This flat part of a 105 g drone carries four small motors and a soft-mounted camera head. From its centre, with x rearward, the motors sit below it on a 57.1 mm square, each held by three M1.4 screws on a 6.6 mm circle (one screw pointing outward along the diagonal) and with a 2.7 mm shaft collar that must turn freely in the part; M2 frame screws pass at 18.4 mm on both axes, and rubber dampers with a 4.4 mm neck and 5.6 mm flanges button in at x -16.3 and 21.4, y ±11.8. Each motor pulls up with 0.85 N at full throttle, air must pass down to the 45 mm propellers underneath, mass counts, and the maker of the 30,000 a year can't cut fibre laminate.

The part has to be stiff and light and leave the air free, so it is a skeleton: a diamond with the frame screws at its corners, an X of arms out to the motors and thin bars where the ends need tying.

With laminate ruled out I take 1.5 mm aluminium 7075-T6, routed from sheet, tumbled and anodised black. An arm is 4.4 mm wide and stands 25 mm out from the diamond. Its load of 0.85 N gives 21 Nmm, which is 13 MPa and about 0.05 mm of bending. Stiffness sets the section, since strength is ample.

Side bars 2 mm wide join the front and rear motors. Each motor pad follows its three screws and has a 4 mm hole for the shaft collar. The damper holes sit in round lobes of 3.2 mm radius, which leave a 1 mm rim and run into the arms. Inside corners have a radius of at least 0.8 mm for a small cutter.

The model, in build123d:

```python
"""Main plate."""

import math
from build123d import *

WHEELBASE = 80.8
ROTOR = WHEELBASE / 2 / math.sqrt(2)
ARM_TURN = {"front left": 225, "rear left": 315, "rear right": 45, "front right": 135}
PLATE_T = 1.5
ARM_W, SIDE_BAR_Y, SIDE_BAR_W, DIAMOND_W, CROSS_BAR_W = 4.4, 30.8, 2, 1.5, 1.6
PAD_LOBE_R, PAD_HUB_R, PAD_BLEND_R, INSIDE_R = 2, 3, 3, 0.8
DIAMOND, DIAMOND_R = 30.6, 2.3
SHAFT_HOLE, MOTOR_HOLE, FRAME_HOLE = 4, 1.5, 2.2
DAMPER_HOLE = 4.4
DAMPER_X, DAMPER_Y, DAMPER_LOBE_R = (-16.3, 21.4), 11.8, 3.2
STACK = 26
BOARD_TURN = 45
STACK_R = STACK / math.sqrt(2)
MOTOR_PCD = 6.6
sin, cos, tan = (lambda a, f=f: f(math.radians(a)) for f in (math.sin, math.cos, math.tan))


def polar(r, turn):
    return r * cos(turn), r * sin(turn)


def outline(points):
    """A polygon in place, whichever way round its corners are listed."""
    area = sum(a[0] * b[1] - a[1] * b[0] for a, b in zip(points, [*points[1:], points[0]]))
    return Face(Wire.make_polygon(points if area > 0 else points[::-1]))


def inside_corners(sketch):
    """The corners of a flat outline at which a cutter leaves its radius."""
    face, found = sketch.faces()[0], []
    ends = [(edge @ t, edge % t * (1 - 2 * t)) for edge in face.edges() for t in (0, 1)]
    for corner in sketch.vertices():
        a, b = [way for at, way in ends if (at - Vector(corner)).length < 1e-4]
        if (a + b).length > 0.05 and not face.is_inside(Vector(corner) + (a + b).normalized() * 0.05):
            found.append(corner)
    return found


ROTOR_AT = {name: polar(WHEELBASE / 2, turn) for name, turn in ARM_TURN.items()}
STACK_AT = [polar(STACK_R, 90 * k) for k in range(4)]
DAMPER_AT = [(x, side * DAMPER_Y) for x in DAMPER_X for side in (-1, 1)]
MOTOR_SCREW_AT = [(x + dx, y + dy) for name, (x, y) in ROTOR_AT.items() for k in range(3) for dx, dy in [polar(MOTOR_PCD / 2, ARM_TURN[name] + 120 * k)]]

with BuildSketch() as pad:
    Circle(PAD_HUB_R)
    with PolarLocations(MOTOR_PCD / 2, 3):
        Circle(PAD_LOBE_R)
    fillet(inside_corners(pad), PAD_BLEND_R)
with BuildPart() as plate:
    with BuildSketch() as plan:
        RectangleRounded(DIAMOND, DIAMOND, DIAMOND_R, rotation=BOARD_TURN)
        RectangleRounded(DIAMOND - 2 * DIAMOND_W, DIAMOND - 2 * DIAMOND_W, DIAMOND_R, rotation=BOARD_TURN, mode=Mode.SUBTRACT)
        with Locations(*STACK_AT):
            Circle(DIAMOND_R - 0.1)
        for turn in (45, 135):
            Rectangle(WHEELBASE, ARM_W, rotation=turn)
        with GridLocations(0, 2 * SIDE_BAR_Y, 1, 2):
            Rectangle(2 * ROTOR + MOTOR_PCD * cos(45), SIDE_BAR_W)
        with GridLocations(2 * STACK_R, 0, 2, 1):
            Rectangle(CROSS_BAR_W, 2 * DAMPER_Y)
        with PolarLocations(WHEELBASE / 2, 4, start_angle=45):
            add(pad.sketch)
        with Locations(*DAMPER_AT):
            Circle(DAMPER_LOBE_R)
        near, far = DAMPER_Y - DAMPER_LOBE_R, DAMPER_Y + DAMPER_LOBE_R
        for side in (-1, 1):  # the lobes reach over to their arms
            add(outline([(-STACK_R, side * near), (-STACK_R, side * DAMPER_Y), (-DAMPER_Y, side * DAMPER_Y), (-near, side * near)]))
            add(outline([(DAMPER_X[1], side * near), (DAMPER_X[1], side * far), (far, side * far), (near, side * near)]))
        fillet(inside_corners(plan), INSIDE_R)
    extrude(amount=PLATE_T)
    for places, d in ((ROTOR_AT.values(), SHAFT_HOLE), (MOTOR_SCREW_AT, MOTOR_HOLE), (STACK_AT, FRAME_HOLE), (DAMPER_AT, DAMPER_HOLE)):
        with Locations(*places):
            Hole(d / 2)

result = plate.part
```
